A tote robot's floor plate is notched for its two drive wheels. This cross-member carries the nose's load inward, past the notches, to two lengthwise plates.

Datum: machine centre on the floor; x across, y to the rear, z up.

- It stands on the floor plate, whose top is at z = 35.
- It joins two nose ribs, whose inner faces are at x = ±329.5.
- Two lengthwise plates, 12 thick and centred on x = ±66, butt against its rear face at y = -50.
- Each nose rib brings up to 2 kN from a caster at y = -570.
- Room: y from -105 to -50, and z up to 145.
- Cables run fore and aft at x = ±46, z = 62, in grommets for 22 mm holes.
- Dry indoor use; 500 a year.

The caster load acts about 495 ahead of the beam's middle, so each rib twists its half of the beam with 2 kN x 0.495 m = 990 N m. An open channel is weak in twist. A closed tube is not, and it comes ready from stock.

I take S235 rectangular tube, 100 high, 50 deep and 5 thick, sawn to 659 so that it fits between the ribs. Even without help from the floor plate, the shear is 990,000 / (2 x 45 x 95 x 5) = 23 MPa. That is low for this steel, and the 5 mm wall welds well to plates of 10 and more.

Each cable way is a 22 mm hole drilled through both walls. The holes lie between the two lengthwise plates, where the twists from left and right have mostly been taken out, so they cost little strength. Their edges end 3 short of those plates, which leaves room for the grommets' flanges, 2 wide, but not for a weld beside them. So the fillet on each plate's inner side is left out from z = 47 to 77.

The part in CadQuery (millimetres):

```python
"""Front beam."""

import cadquery as cq

CLEARANCE = 25
BASE_T = 10
WEB_T = 10
FLOOR = CLEARANCE + BASE_T  # top of the base plate
BEAM_H = 100
BEAM_WALL = 5
TUBE_R = 6
BEAM_WAY_D = 22
FRONT_BEAM_Y, FRONT_WAY = (-100, -50), (46, 62)  # y of its front and rear faces; x and z of a cable way
NOSE_RIB_T = 15
ARM_X = 378
BOSS_L = 60
BUSH_FLANGE = 3
LUG_OFFSET = BOSS_L / 2 + BUSH_FLANGE + 0.5 + WEB_T / 2
NOSE_RIB_OUT = ARM_X - LUG_OFFSET + WEB_T / 2
SIDES = (-1, 1)


def paired(spots):
    """Each spot and its mirror image across u = 0."""
    return [(s * u, v) for s in SIDES for u, v in spots]


def beam_tube(half, ys, ways):
    depth = ys[1] - ys[0]
    section = cq.Workplane("YZ", origin=(0, sum(ys) / 2, FLOOR + BEAM_H / 2))
    outside = section.rect(depth, BEAM_H).extrude(half, both=True).edges("|X").fillet(TUBE_R)
    inside = (
        section.rect(depth - 2 * BEAM_WALL, BEAM_H - 2 * BEAM_WALL)
        .extrude(half, both=True)
        .edges("|X")
        .fillet(TUBE_R - BEAM_WALL)
    )
    cable_ways = (
        cq.Workplane("XZ", origin=(0, ys[1], 0))
        .pushPoints(paired(ways))
        .circle(BEAM_WAY_D / 2)
        .extrude(depth)
    )
    return outside.cut(inside).cut(cable_ways)


result = beam_tube(NOSE_RIB_OUT - NOSE_RIB_T, FRONT_BEAM_Y, [FRONT_WAY])
```
